- Turns a servo's horn: 0.44 N m at stall and 29 N sideways at the tip on 6 V (0.35 N m and 23 N on 4.8 V), 54 to 68 rpm; greased, dry to humid air
- Datum: its axis, z = 0 on top of the fixed spigot that carries its lower end
- Spigot: 4.76 mm across, takes the thrust; other parts lie below z = -3.75
- Driving pinion: 10 teeth, module 0.6, shift +0.32, 10.6 mm away, z = -1.25 to 2.95; reduction 2.5:1
- A wheel above it starts at z = 2.95, 3.4 mm from the axis
- Upper bushing: 6.0 mm bore, z = 6.35 to 9.15
- Cover: walls 8.1 mm from the axis, ceiling at z = 4.85, with a 9.2 mm bore from there up to the bushing
- Potentiometer shaft: 3.0 mm, flats 1.8 mm apart and at mid-travel parallel to the line to the pinion, z = -0.35 to 3.15; no backlash
- Horn: 23 teeth, 5.9 mm across, z = 10.55 to 14.05; 2.6 mm self-tapping screw
- Fixed stops 98 degrees each side of the middle, which points away from the pinion, 4.5 to 9 mm out, z = 2.95 to 4.85
- 100,000 a year

Wheel, journal, spline and stop lug are one moulding, so no joint has to pass 0.44 N m. Glass-filled nylon takes the load: at the hollow spline's root, 440 N mm / 27 mm³ is 16 MPa in torsion.

- The wheel has 25 teeth with a 3.8 mm face for 58 N. It is cored from below, which leaves a 1.8 mm web instead of a thick lump that would sink.
- The journal is 5.92 mm, which leaves 0.08 mm for swelling in the bushing. The 4.8 mm bore has 0.04 mm on the spigot.
- Four small ribs in the slot overlap the potentiometer's flats by 0.04 mm each and take out the backlash.
- The lug is 2 mm thick and reaches 6.5 mm. On a stop it bears over 2 x 1.55 mm: 80 N / 3.1 mm² = 26 MPa.
- The horn screw cuts its thread in a 2.2 mm hole, 8.5 mm deep.

The model, in FreeCAD:

```python
"""Output gear. Wheel, journal, spline and stop lug in one; z = 0 is the wheel's underside, 1.25 below the spigot's top, and the lug points to +y, away from the pinion.
The constants ending in _Z are heights above the servo's foot, where the spigot's top is at 26.85."""

import FreeCAD as App
import Part
from FreeCAD import Vector
from math import acos, cos, hypot, pi, radians, sin, tan

LAST_CENTRES = 10.6
ROOF = 1.1
DRAFT = 0.5
LEAD_IN, EDGE, INSIDE_R = 0.3, 0.2, 0.3
BOSS_Z = 37.1
PAD_Z = 22.05
SPIGOT_Z = 26.85
PRESSURE_ANGLE = 20
MESH_4 = (0.6, (10, 0.32, 0.95, 0.3), (25, -0.15, 0.9, 0.2), LAST_CENTRES, 0.03)
GEAR_GAP = 0.4  # between overlapping wheels; their end floats take half of it at most
END_PLAY, HEAD_PLAY = 0.05, 0.1  # under each gear, and between the neck's shoulder and the bushing
FACE_1 = 1.0
FACE_2 = 1.7
FACE_4 = 3.8
WHEEL_1_Z = PAD_Z + END_PLAY
WHEEL_2_Z = WHEEL_1_Z + FACE_1 + GEAR_GAP
WHEEL_4_Z = WHEEL_2_Z + FACE_2 + GEAR_GAP
SPLINE_TEETH, SPLINE_ROOT_D, SPLINE_Z, TIP_Z = 23, 5.3, 37.4, 40.9  # 5.9 across the crests; takes a 23-tooth servo horn
TIP_CHAMFER, GROOVE_H, GROOVE_FLOOR_W, GROOVE_MOUTH_W = 0.4, 0.4, 0.14, 0.8
HORN_PILOT_D, HORN_MOUTH_D, HORN_MOUTH_H, HORN_PILOT_H = 2.2, 2.8, 0.6, 8.5  # for the 2.6 mm horn screw
NECK_D, HUB_D, HUB_BORE, HUB_Z = 6.3, 7.0, 4.8, 23.9  # the hub's end bears the gate, and clears the parts below it by 0.8
JOURNAL_PLAY = 0.08
RIM_BORE, OUTPUT_WEB = 10.4, 1.8
LUG_T, LUG_REACH, LUG_Z, LUG_STEP_REACH = 2.0, 6.5, 31.35, 4.1
SLOT_PLAY, SLOT_Z, SLOT_END_Z = 0.1, SPIGOT_Z + END_PLAY, 30.3  # clear of the potentiometer's shoulder and tip, so that the spigot takes the thrust
CRUSH_R, CRUSH_PITCH, CRUSH = 0.3, 1.5, 0.04  # four ribs in the slot grip the potentiometer's flats without backlash
BUSH_BORE = 6.0
BUSH_L = 2.8
BUSH_Z = BOSS_Z - ROOF - BUSH_L
JOURNAL_D = BUSH_BORE - JOURNAL_PLAY
POT_SHAFT_D = 3.0
POT_FLATS = 1.8
MODULE, PINION, WHEEL, CENTRES, BACKLASH = range(5)
Z_AXIS = Vector(0, 0, 1)


def tip_radius(mesh, member):
    count, shift, addendum, _ = mesh[member]
    return mesh[MODULE] * (count / 2 + addendum + shift)


def teeth(mesh, member):
    """The outline of a mesh's pinion or wheel, with one tooth on +x; each root is one arc, tangent to both its flanks."""
    module, (count, shift, _, root_play) = mesh[MODULE], mesh[member]
    alpha, pitch = radians(PRESSURE_ANGLE), 2 * pi / count
    base, tip = module * count / 2 * cos(alpha), tip_radius(mesh, member)
    root = mesh[CENTRES] - tip_radius(mesh, WHEEL if member == PINION else PINION) - root_play * module
    half_at_base = (pi / 2 + 2 * shift * tan(alpha) - mesh[BACKLASH] / 2 / module) / count + tan(alpha) - alpha
    slope = lambda r: acos(min(base / r, 1))
    half = lambda r: half_at_base - tan(slope(r)) + slope(r)
    foot = root
    for _ in range(12):
        gap = pitch / 2 - half(foot)
        foot = root / (cos(gap) - sin(gap) * tan(pi / 4 - (slope(foot) + gap) / 2))
    radii = [foot + (tip - foot) * (k / 5) ** 1.5 for k in range(6)]
    point = lambda r, angle: Vector(r * cos(angle), r * sin(angle), 0)

    def spline(points):
        curve = Part.BSplineCurve()
        curve.interpolate(points)
        return curve.toShape()

    edges = []
    for k in range(count):
        rise, fall = ([point(r, k * pitch + side * half(r)) for r in radii] for side in (-1, 1))
        edges += [
            spline(rise),
            Part.Arc(rise[-1], point(tip, k * pitch), fall[-1]).toShape(),
            spline(fall[::-1]),
            Part.Arc(fall[0], point(root, (k + 0.5) * pitch), point(foot, (k + 1) * pitch - half(foot))).toShape(),
        ]
    return Part.Face(Part.Wire(edges))


def lead_in(diameter, size=LEAD_IN):
    """A cone that chamfers a hole's mouth at z = 0, the hole running down."""
    return Part.makeCone(diameter / 2, diameter / 2 + size, size, Vector(0, 0, -size))


def draft(height):
    """How far a drafted wall leans in over a height."""
    return height * tan(radians(DRAFT))


def groove_section(z, inset):
    """A spline groove's outline at the level z, each side moved in by inset."""
    lean = (GROOVE_MOUTH_W - GROOVE_FLOOR_W) / 2 / GROOVE_H
    half = lambda x: GROOVE_FLOOR_W / 2 + lean * x - inset * hypot(1, lean)
    floor, mouth = inset, GROOVE_H - inset
    corners = [(floor, -half(floor)), (mouth, -half(mouth)), (mouth, half(mouth)), (floor, half(floor))]
    points = [Vector(SPLINE_ROOT_D / 2 + x, y, z) for x, y in corners]
    return Part.makePolygon(points + points[:1])


def step_section(z):
    """The outline of the lug's inner step at the level z."""
    inset = draft(z - FACE_4)
    x, y_min, y_max = LUG_T / 2 - inset, inset, LUG_STEP_REACH - inset
    points = [Vector(-x, y_min, z), Vector(x, y_min, z), Vector(x, y_max, z), Vector(-x, y_max, z)]
    return Part.makePolygon(points + points[:1])


wheel, mouth = teeth(MESH_4, WHEEL), lead_in(HUB_BORE, EDGE)
hub_z, bore_z, slot_z, lug_z, neck_z, spline_z, tip_z = (
    z - WHEEL_4_Z for z in (HUB_Z, SLOT_Z, SLOT_END_Z, LUG_Z, BUSH_Z - HEAD_PLAY, SPLINE_Z, TIP_Z))

# Wheel, cored from below between hub and rim
part = wheel.extrude(Vector(0, 0, FACE_4))
web_z = FACE_4 - OUTPUT_WEB
part = part.cut(Part.makeCone(RIM_BORE / 2, RIM_BORE / 2 - 0.1, web_z))
hub = Part.makeCone(HUB_D / 2 - 0.05, HUB_D / 2, web_z - hub_z, Vector(0, 0, hub_z))
part = part.fuse(hub).removeSplitter()
part = part.makeFillet(INSIDE_R, [
    e for e in part.Edges if e.BoundBox.ZMin > web_z - END_PLAY and e.BoundBox.ZMax < web_z + END_PLAY])

# Neck, journal and spline
neck_l = neck_z - FACE_4
part = part.fuse(Part.makeCone(NECK_D / 2, NECK_D / 2 - draft(neck_l), neck_l, Vector(0, 0, FACE_4)))
part = part.fuse(Part.makeCylinder(JOURNAL_D / 2, BUSH_L, Vector(0, 0, neck_z)))
free_l = tip_z - neck_z - BUSH_L
part = part.fuse(Part.makeCone(JOURNAL_D / 2, JOURNAL_D / 2 - draft(free_l), free_l, Vector(0, 0, tip_z - free_l)))
part = part.removeSplitter()
part = part.makeChamfer(TIP_CHAMFER, [e for e in part.Edges if e.BoundBox.ZMin > tip_z - END_PLAY])
groove = Part.makeLoft([groove_section(spline_z, draft(tip_z - spline_z)), groove_section(tip_z, 0)], True, True)
part = part.cut([groove.rotated(Vector(), Z_AXIS, 180 + k * 360 / SPLINE_TEETH) for k in range(SPLINE_TEETH)])

# Stop lug; its inner step also bears under the bushing
part = part.fuse(Part.makeBox(LUG_T, LUG_REACH, lug_z - FACE_4, Vector(-LUG_T / 2, 0, FACE_4)))
part = part.fuse(Part.makeLoft([step_section(lug_z), step_section(neck_z)], True, True))
part = part.removeSplitter()

# Bore for the fixed spigot, slot and lead-in for the potentiometer's flats, and the horn screw's hole
part = part.cut(Part.makeCylinder(HUB_BORE / 2, bore_z - hub_z, Vector(0, 0, hub_z)))
part = part.cut(mouth.rotated(Vector(), Vector(1, 0, 0), 180).translated(Vector(0, 0, hub_z)))

slot_l, slot_w = slot_z - bore_z, POT_FLATS + 2 * SLOT_PLAY
slot = Part.makeCylinder(POT_SHAFT_D / 2 + SLOT_PLAY, slot_l, Vector(0, 0, bore_z))
slot = slot.common(Part.makeBox(slot_w, HUB_BORE, slot_l, Vector(-slot_w / 2, -HUB_BORE / 2, bore_z)))
rib_x, rib_y = POT_FLATS / 2 + CRUSH_R - CRUSH, CRUSH_PITCH / 2
for x in (-rib_x, rib_x):
    for y in (-rib_y, rib_y):
        slot = slot.cut(Part.makeCylinder(CRUSH_R, slot_l, Vector(x, y, bore_z)))
part = part.cut(slot)

# The lead-in's tool starts inside the bore, and its chamfer is the lead-in
flare_w, flare_l, flare_h = POT_FLATS + 2 * LEAD_IN, POT_SHAFT_D + 2 * LEAD_IN, LEAD_IN + SLOT_PLAY
flare = Part.makeBox(flare_w, flare_l, LEAD_IN + flare_h, Vector(-flare_w / 2, -flare_l / 2, bore_z - LEAD_IN))
flare = flare.makeFillet(2 * LEAD_IN, [e for e in flare.Edges if e.BoundBox.ZLength > LEAD_IN])
flare = flare.makeChamfer(flare_h, [e for e in flare.Edges if e.BoundBox.ZMin > bore_z])
part = part.cut(flare)

for diameter, depth in ((HORN_MOUTH_D, HORN_MOUTH_H), (HORN_PILOT_D, HORN_PILOT_H)):
    part = part.cut(Part.makeCone(diameter / 2, diameter / 2 - draft(depth), depth, Vector(0, 0, tip_z), Vector(0, 0, -1)))

result = part.removeSplitter()
Part.show(result)
```
